Four of these links carry a folding rack's frame up and back to the wall, 8,000 a year. Take the wall pivot as datum. The upright's pivot is 463.55 mm away. Both ends turn on nylon bearings with a 30 mm step 8.8 mm long, which needs 0.8 mm of end play. At the wall the link's inner face runs 38 mm outside the upright; at the upright it runs 2 mm outside. Folded, the upright lies beside the wall pivot, whose nut and bolt end stand 28.6 mm in from the link. A gas spring's seat plate, 60 × 20 mm, sits across the outer face at 189 mm with two M6 screws 40 mm apart; the spring pushes up to 875 N. A 16 mm lock pin passes through 152.4 mm short of the upright's pivot and must find its hole easily. A user adds 460 N of pull at worst. One part for left and right would help the cost.

The end play leaves 8 mm for the link, so it is 8 mm S235 plate, laser cut, bent twice and powder coated. The two face positions differ by 36 mm, and a jog of that depth at 45° makes the step. It sits close to the upright's end, so the rest of the link stays 38 mm out and the upright clears the nut and bolt by 9 mm.

The inside bend radius is 10 mm, and 39 mm of flat between the bends leaves room for the die. The worst pull bends the jog by 460 × 36 / 672 = 25 MPa.

The link is 63 mm wide with round ends, which holds the 60 mm seat plate. The pivot holes are 30.6 mm to keep running play after coating. The lock hole is a 24 × 17 mm slot, so the pin enters despite play in the linkage. Everything is symmetrical about the centre line, so the same part turned over serves the other side.

CAD program (CadQuery, mm):

```python
"""Arm. The inner face at the wall pivot is z = 0; the far end is jogged toward -z."""

import math
import cadquery as cq

INCH = 25.4
PLATE = 8  # steel plate
BEND_R = 10  # inside radius of a bend
BOLT_HOLE = 17  # width of the slot for the 16 mm lock pin
ARM_L = 18.25 * INCH
STRAP_W = 63
JOG, JOG_ANGLE, JOG_AT = 36, 45, 45  # JOG_AT, LOCK_AT: from the upright's pivot
LOCK_AT, LOCK_SLOT = 6 * INCH, 24
ARM_HOLE = 30.6
SPRING_AT = 189  # along the arm, from the wall pivot
SCREW_PITCH = 40
SCREW_HOLE = 6.6
JOG_RUN = JOG / math.tan(math.radians(JOG_ANGLE))

# An arm seen from the side, from its wall pivot along x
arm_outline = (
    cq.Workplane("XY")
    .pushPoints([(ARM_L / 2, 0)])
    .slot2D(ARM_L + STRAP_W, STRAP_W)
    .pushPoints([(0, 0), (ARM_L, 0)])
    .circle(ARM_HOLE / 2)
    .pushPoints([(ARM_L - LOCK_AT, 0)])
    .slot2D(LOCK_SLOT, BOLT_HOLE)
    .pushPoints([(SPRING_AT, -SCREW_PITCH / 2), (SPRING_AT, SCREW_PITCH / 2)])
    .circle(SCREW_HOLE / 2)
    .extrude(2 * JOG, both=True)
)

knee, mid = ARM_L - JOG_AT, PLATE / 2
miter = mid * math.tan(math.radians(JOG_ANGLE / 2))  # shift of the sharp corners from the mid line

# Sharp corners of the two bends, on the upper and lower faces
upper_1 = (knee - JOG_RUN + miter, PLATE)
upper_2 = (knee + miter, PLATE - JOG)
lower_1 = (knee - JOG_RUN - miter, 0)
lower_2 = (knee - miter, -JOG)


def bend_edges(*corners):
    """Selector for the edges across the strap at two corners of its profile."""
    first, second = [cq.selectors.NearestToPointSelector((x, 0, z)) for x, z in corners]
    return first + second


arm = (
    cq.Workplane("XZ")
    .polyline([
        (-STRAP_W, PLATE), upper_1, upper_2, (ARM_L + STRAP_W, PLATE - JOG),
        (ARM_L + STRAP_W, -JOG), lower_2, lower_1, (-STRAP_W, 0),
    ])
    .close()
    .extrude(STRAP_W, both=True)
    .edges(bend_edges(lower_1, upper_2))
    .fillet(BEND_R)
    .edges(bend_edges(upper_1, lower_2))
    .fillet(BEND_R + PLATE)
    .intersect(arm_outline)
)

result = arm
```
